A rubber tyre has to be joined to a steel axle on a small indoor toy. Datum: the tyre's middle plane, outward positive.

- Axle: 2.0 mm, knurled, its end at +1.15 mm. The hub is pushed on by hand press and must find its own depth.
- A fixed plastic cover has its face at -1.75 mm. The axle floats 0.1 mm each way, and the hub must not clamp against the cover.
- Tyre: 12 mm outside, 2.5 mm wide, 8.7 mm bore before stretching. Inside, at the middle, it has a V groove 0.4 mm deep and 1.0 mm wide.
- Opposite the axle's end, a body wall stands at +3.5 mm.
- Load: 21 N radially, and up to 5 mN m of torque in the current pulses of a stall, both ways.
- The tyre must stay on when the toy skids sideways. 200,000 a year.

The hub's rim is 9.0 mm across, so the 8.7 mm tyre sits stretched, and a ridge 0.4 mm high fills its groove against sideways skids. The ridge is also where the mould parts, so it needs no slide.

A solid disc would sink and warp, so I leave a 0.9 mm rim, a 1.0 mm web in the middle plane and a 4 mm boss, with 0.3 mm fillets between them.

The bore is 1.98 mm, 0.02 under the axle. That strains the acetal by 1%, low enough to last, and the knurl carries the torque. The bore is closed at +1.15 by a 0.8 mm cap, so pressing stops when the cap meets the axle's end. The cap ends at +1.95, clear of the body wall. The boss begins at -1.55, which leaves 0.2 mm to the cover, twice the float. The gate sits in the middle of the cap, so plastic flows evenly round the bore and leaves no weld line to split.

CAD program (FreeCAD, mm):

```python
"""Wheel hub."""

import math

import FreeCAD as App
import Part
from FreeCAD import Vector

WALL, TAB, RIB = 1.0, 1.2, 0.9  # moulded walls, lugs and tongues, and ribs
LEAD_IN, ROOT_R = 0.2, 0.3
WHEEL_W = 2.5
TYRE_GAP = 0.5  # from the cover's face to the tyre, so that the rubber doesn't rub on it
AXLE_D = 2
AXLE_L = 12
AXLE_IN = 3
AXLE_PRESS = 0.02
HUB_D = 9
HUB_BOSS_D = 4
HUB_CAP = 0.8
HUB_RIDGE = 0.4
HUB_RIDGE_W = 1.0
FACE = 1.2
END_PLAY = 0.1
FACE_GAP = 0.5
THRUST = 0.2
FRAME_HALF = 5.7
FIRST_Z = FRAME_HALF + END_PLAY + THRUST
SECOND_Z = FIRST_Z + FACE + FACE_GAP
OUTPUT_Z = SECOND_Z + FACE + FACE_GAP
SHOULDER_Z = OUTPUT_Z + FACE + THRUST
COVER_IN = SHOULDER_Z + END_PLAY
COVER_OUT = COVER_IN + TAB
WHEEL_OUT = COVER_OUT + TYRE_GAP

middle, bore = WHEEL_OUT + WHEEL_W / 2, (AXLE_D - AXLE_PRESS) / 2
mouth, floor = COVER_OUT + 2 * END_PLAY - middle, AXLE_IN + AXLE_L - middle

UP, DOWN = Vector(0, 0, 1), Vector(0, 0, -1)
hub = Part.makeCylinder(HUB_D / 2, WHEEL_W, Vector(0, 0, -WHEEL_W / 2))
ridge = [Part.makeCone(HUB_D / 2 + HUB_RIDGE, HUB_D / 2, HUB_RIDGE_W / 2, Vector(0, 0, 0), way) for way in (UP, DOWN)]
hub = hub.multiFuse(ridge).removeSplitter()
for way in (UP, DOWN):
    hub = hub.cut(Part.makeCylinder(HUB_D / 2 - RIB, WHEEL_W, way * (WALL / 2), way))
boss = Part.makeCylinder(HUB_BOSS_D / 2, floor + HUB_CAP - mouth, Vector(0, 0, mouth))
hub = hub.fuse(boss).removeSplitter()
roots = [
    edge
    for edge in hub.Edges
    if isinstance(edge.Curve, Part.Circle)
    and edge.Curve.Radius < HUB_D / 2 - RIB / 2
    and abs(edge.Curve.Center.z) < WALL
]
hub = hub.makeFillet(ROOT_R, roots)
hub = hub.cut(Part.makeCylinder(bore, floor - mouth, Vector(0, 0, mouth)))
sink = LEAD_IN / math.tan(math.radians(82 / 2))
hub = hub.cut(Part.makeCone(bore + LEAD_IN, bore, sink, Vector(0, 0, mouth)))

result = hub
Part.show(result)
```
